Front half of a toy robot's upper leg, joining torso to boot rigidly. Datum: its seam with the back half; x from the figure's centre, z from the ground, mm.

Top: the torso's floor, 1.5 thick with its upper face at z 38.7 on the seam and rising 4° away from it, closes round the leg in a slot 4.6 wide and 9.4 long, centred on x 13.1 and on the seam. The torso's crotch hangs beside the leg, with its flank at x 8.6, down to z 28.6. Bottom: a tube of the boot, 6.5 to 6.7 across, runs along y at (14.7, 13.8); the boot's two halves clamp whatever sits on it between the seam and 7.7 ahead. The boot's top opening is 8 wide about x 13.1 and reaches 10.5 ahead. Back half: a 2 × 6 screw from behind at (12.3, 29.2), socket 4.3 across and 1.6 deep, and a 2.15 locating hole at (13.1, 38). It should read as a round hip joint over a slim leg. Pulling on the boot puts 70 N through the leg. 100,000 a year, plus its mirror image.

The leg is trapped at both ends, so it needs only one screw of its own. I mould it in ABS with 1.5 mm walls, drawn forwards. The peg is solid, but any sink there stays hidden. The knee plate stands 0.9 mm proud; over a flat core its wall would be 2.4 mm and might sink on show, so the core goes 0.9 mm deeper there and leaves 1.5 mm. The screw's pilot goes only 0.7 mm deeper, which leaves 1.7 mm under the plate and 0.8 mm to the step above it.

At the top a peg, 4.4 mm wide, passes the torso's slot and ends in a flange up to 1.7 mm thick that overhangs by up to 1.5 mm. A shoulder under the floor stops it from below. Each half carries half the peg, 20 mm², so a 70 N pull gives about 3.5 MPa even if this half takes it alone.

At the bottom a lug, 7.7 mm long, slides on the boot's tube and is clamped along its full length. Its eye leaves walls of 1 mm, two sides of about 8 mm² each, which gives 4.4 MPa. It belongs to this half only, so the eye is a plain hole in the direction of draw.

The hip is a barrel 15.4 mm across over a leg 7.6 mm wide, with a raised knee plate. A 4 mm boss takes the screw, and a 2 mm dowel near the top stops the halves turning about it.

CAD program (build123d, mm):

```python
"""Left thigh front."""

import math
from functools import cache
from build123d import *

WALL = 1.5
DRAFT, ROUND_DRAFT = 0.6, 0.9
LEAD, TIP = 0.4, 0.3  # lead-ins: the funnel of a hole and the chamfer of a peg
PILOT_D = 1.6
BOSS_D = 4
SPIGOT, SHORT = 1.6, 0.2  # how far the screw boss stands past the seam, and the lug past the end of the boot's tube
BODY_SEAM = 1.5
HEM = (18.2, 37.2)
TRUNK_TAPER = 4
HIP_X, HIP_Z, HIP_R, HIP_W = 13.1, 29.2, 7.7, 8.6
HIP_DISC = (5.9, 4.9, 2.1)  # radius at its base and at its face, rise
KNEE_PLATE = (6.6, 21.3, 30.1, 11.3)  # width, bottom, top, depth
THIGH_W, THIGH_BOTTOM, THIGH_TOP, THIGH_DEPTH = 7.6, 18.2, 30.9, (10.4, 6)
THIGH_SCREW, DOWEL_Z, DOWEL_D = (12.3, HIP_Z), 38, 2
PEG_W, PEG_L, PEG_FLANGE, PEG_FLANGE_T = 4.4, 9.2, 1.5, 1.7
BOOT_SEAM = 3.5
TOE_X = 14.7
SHIN_SCREW = (TOE_X, 13.8, -9.5, -16.6)
BOOT_TUBE_D = 6.5
THIGH_LUG_D = 9


def front_plane(y=0):
    return Plane((0, y, 0), x_dir=(1, 0, 0), z_dir=(0, -1, 0))


def outline(points, radius=0, grow=0):
    with BuildSketch() as sketch:
        turn = sum(a[0] * b[1] - a[1] * b[0] for a, b in zip(points, [*points[1:], points[0]]))
        Polygon(*(points if turn > 0 else points[::-1]), align=None)
        if grow:
            offset(amount=grow, kind=Kind.INTERSECTION)
        if radius:
            fillet(sketch.vertices(), radius)
    return sketch.face()


def rect(x0, x1, z0, z1, radius=0):
    return outline([(x0, z0), (x1, z0), (x1, z1), (x0, z1)], radius)


def tapered(face, height, draft):
    solid = Solid.extrude(face, (0, 0, height))
    return solid.draft(solid.faces().sort_by(Axis.Z)[1:-1], Plane.XY, draft) if draft else solid


def drawn(face, y0, y1, draft=DRAFT):
    """An outline (x, z) at y0, drawn along y to y1 and narrowing by the draft."""
    solid = tapered(face, abs(y1 - y0), draft)
    return front_plane(y0) * (solid if y1 < y0 else solid.mirror(Plane.XY))


def cone(start, end, d, draft, lead=0):
    """A round of diameter d at its start, which widens towards its end by the draft (or narrows, if that is negative).
    Its start may have a lead-in: positive for the funnel of a hole, negative for the chamfer of a peg."""
    way, slope = Vector(end) - Vector(start), math.tan(math.radians(draft))
    plane, far = Plane(start, z_dir=way), d / 2 + way.length * slope
    if lead:
        return plane * turned([(0, 0), (d / 2 + lead, 0), (d / 2 + abs(lead) * slope, abs(lead)), (far, way.length), (0, way.length)]).solid()
    return Solid.make_cone(d / 2, far, way.length, plane) if draft else Solid.make_cylinder(d / 2, way.length, plane)


def rod(x, z, d, y0, y1, draft=ROUND_DRAFT, lead=0):
    return cone((x, y0, z), (x, y1, z), d, draft, lead)


def boss(x, z, tip, root):
    return rod(x, z, BOSS_D, tip, root, lead=-TIP)


def pilot(x, z, mouth, floor, d=PILOT_D):
    """It runs on to the boss's root, so that no thick lump is left to sink."""
    return rod(x, z, d + 0.06, mouth, floor, -DRAFT, LEAD / 2)


def block(x0, x1, y0, y1, z0, z1):
    return Solid.make_box(abs(x1 - x0), abs(y1 - y0), abs(z1 - z0), Plane((min(x0, x1), min(y0, y1), min(z0, z1))))


def other_hand(piece):
    with BuildPart() as twin:
        add(piece)
        mirror(about=Plane.YZ, mode=Mode.REPLACE)
    return twin.part


def common(shape, *others):
    with BuildPart() as result:
        add(shape)
        for other in others:
            add(other, mode=Mode.INTERSECT)
    return result.part


def lofted(sections, ruled=False):
    with BuildPart() as body:
        loft(sections, ruled=ruled)
    return body.part


def turned(points, axis=Axis.Z):
    """An outline in the plane XZ, revolved."""
    with BuildPart() as body:
        revolve(Plane.XZ * outline(points), axis)
    return body.part


def peg_top():
    """Height of the upper face of the torso's floor, at the seam."""
    return HEM[1] + WALL


def hip(inset):
    (base, face, rise), x0, x1, r = HIP_DISC, HIP_X - HIP_W / 2 + inset, HIP_X + HIP_W / 2 - inset, HIP_R - inset
    with BuildPart() as barrel:
        with BuildSketch(Plane.XY.offset(HIP_Z)) as section:
            Polygon((x0, 0), (x1 + rise + 0.3, 0), (x1 + rise, face - inset), (x1, base - inset), (x1 - 0.2, r), (x0 + 0.4, r), align=None)
            fillet(section.vertices().group_by(Axis.Y)[-1], 1 - inset / 3)
            fillet([v for v in section.vertices() if abs(v.Y - face + inset) < 0.01], 0.5)
        revolve(axis=Axis((0, 0, HIP_Z), (1, 0, 0)))
    return barrel.part


def thigh_block(front, inset):
    half = THIGH_W / 2 - inset
    return drawn(rect(HIP_X - half, HIP_X + half, THIGH_BOTTOM + inset, THIGH_TOP - inset, 0.7), 1, inset - THIGH_DEPTH[not front], 1)


@cache
def thigh_room(front, inset):
    return thigh_block(front, inset).fuse(hip(inset))


def thigh_half(front):
    with BuildPart() as thigh:
        add(thigh_room(front, 0))
        if front:
            width, bottom, top, depth = KNEE_PLATE
            plate = drawn(rect(HIP_X - width / 2, HIP_X + width / 2, bottom, top, 0.6), -5, -depth, 1.5)
            add(plate.fillet(0.35, plate.edges().group_by(Axis.Y)[0]))
        # Peg, with the shoulder and the flange that the torso's floor passes between
        root, floor = HIP_Z + HIP_R - 3, peg_top() + 0.02
        add(drawn(rect(HIP_X - PEG_W / 2 - 1, HIP_X + PEG_W / 2 + 1, root, peg_top() - WALL - 0.05), 0, -PEG_L / 2, 1))
        add(drawn(rect(HIP_X - PEG_W / 2, HIP_X + PEG_W / 2, root + 1, floor + 1), 0, 0.05 - PEG_L / 2, 1))
        reach = PEG_L / 2 + PEG_FLANGE
        ends = ((0, PEG_FLANGE, 0, 0), (-reach, 0.7, reach * math.tan(math.radians(TRUNK_TAPER)), 0.08))
        add(lofted([front_plane(y) * rect(HIP_X - PEG_W / 2 - out, HIP_X + PEG_W / 2 + out, floor + up, floor + PEG_FLANGE_T - down) for y, out, up, down in ends], ruled=True))
        add([thigh_room(front, WALL), block(0, 30, 0, 10, 0, 50)], mode=Mode.SUBTRACT)
    return thigh.part


def thigh_eye():
    x, z, end, _ = SHIN_SCREW
    return rod(x, z, BOOT_TUBE_D + 0.45, 0, end + BOOT_SEAM - BODY_SEAM - SHORT, -ROUND_DRAFT, TIP)


@cache
def make_thigh_front(hand=1):
    if hand < 0:
        return other_hand(make_thigh_front())
    (x, z, end, _), shift = SHIN_SCREW, BOOT_SEAM - BODY_SEAM
    with BuildPart() as thigh:
        add(thigh_half(True))
        # The core goes deeper behind the knee plate, so that the wall there doesn't sink
        width, bottom, top, depth = KNEE_PLATE
        add(drawn(rect(HIP_X - width / 2 + WALL, HIP_X + width / 2 - WALL, bottom + WALL, top - WALL, 0.3), -8, WALL - depth, 1), mode=Mode.SUBTRACT)
        # Lug that slides on the boot's tube and is clamped by its screw
        lug = Pos(x, z) * outline([(-3.6, 0), (2, 0), (2, THIGH_BOTTOM + 0.9 - z), (-3.6, THIGH_BOTTOM + 0.9 - z)])
        add([drawn(lug, 0, end + shift - SHORT), rod(x, z, THIGH_LUG_D, 0, end + shift - SHORT, -ROUND_DRAFT)])
        add(thigh_eye(), mode=Mode.SUBTRACT)
        # Screw boss, and a dowel that clocks the two halves
        add(common(boss(*THIGH_SCREW, SPIGOT, -THIGH_DEPTH[0]), thigh_room(True, WALL / 3).fuse(block(0, 30, -1, 2, 25, 33))))
        add(rod(HIP_X, DOWEL_Z, DOWEL_D, DOWEL_D, 0, lead=-TIP))
        add(pilot(*THIGH_SCREW, SPIGOT, 0.8 - THIGH_DEPTH[0]), mode=Mode.SUBTRACT)  # leaves 0.8 to the step above the knee plate
    return thigh.part


result = make_thigh_front()
```
